An electronics case on a vehicle's roof is also part of the sensor rack's structure. It has a lengthwise member along each lower and upper edge.

Datum: the member's middle, x forward.
- The case is 534 long outside. Corner posts of 30 mm square tube, cut at 45°, meet the member at both ends.
- Rack rails lie under the lower members and on the upper ones. M8 bolts pass through at x ±180 below, and at x 70 and 180 above.
- Worst case, the whole rack of 60 kg rests on the two upper members at a 3 g jolt, in mid-span.
- Sheet walls are welded on, so the material must suit thin aluminium.
- Rain, vibration. Four per case, 100 a year.

The posts set the section: 30 mm square tube, in 6063-T6, which welds to the case's aluminium sheets. Both ends are mitred at 45°, so tube meets tube with no open end for water.

The wall is 4. Each upper member takes 60 × 9.81 × 3 / 2 = 883 N over 504 between the posts' middles, so 111 N m. Where a bolt hole weakens the tube, 2,380 mm³ remain: 47 MPa, against a yield of about 170, or about 65 where welding has softened the tube.

Upper and lower members need different bolt holes, but one part with all of them does for both: 9 mm holes at -180, 70 and 180, right through. Each position leaves one hole unused. That saves a second part number. Turned end for end, a member still fits the posts, but its hole at 70 lands at -70 and an upper one misses its bolt, so at the welding bench that hole is set toward the front. It is sawn and drilled from stock tube, then powder coated with the case.

Left open, the upper members' unused hole at -180 would let rain into the case: it faces the sky, since the rack rail above ends at x -41. So a sealing plug of EPDM rubber, for a 9 mm hole in a 4 mm wall, is pressed into the top of each upper member after coating. That makes two plugs per case.

CAD program (CadQuery, mm):

```python
"""Case rail."""

import cadquery as cq

CASE_X = 267
CASE_TUBE = 30
CASE_BOLTS_LOW = (-180, 180)
CASE_BOLTS_HIGH = (70, 180)


def case_tube(length):
    """A mitred tube along x, whose long side is at +z."""
    h = CASE_TUBE / 2
    long, short = length / 2, length / 2 - CASE_TUBE
    return (
        cq.Workplane("XZ")
        .polyline([(-short, -h), (short, -h), (long, h), (-long, h)])
        .close()
        .extrude(h, both=True)
        .edges("|X")
        .fillet(2)
        .cut(cq.Workplane("XY").box(length, CASE_TUBE - 8, CASE_TUBE - 8))
    )


def make_case_rail():  # in an upper member, a rubber plug closes the top of the hole at -180
    bolts = (
        cq.Workplane("XY")
        .pushPoints([(x, 0) for x in sorted({*CASE_BOLTS_LOW, *CASE_BOLTS_HIGH})])
        .circle(9 / 2)
        .extrude(CASE_TUBE, both=True)
    )
    return case_tube(2 * CASE_X).cut(bolts)


result = make_case_rail()
```
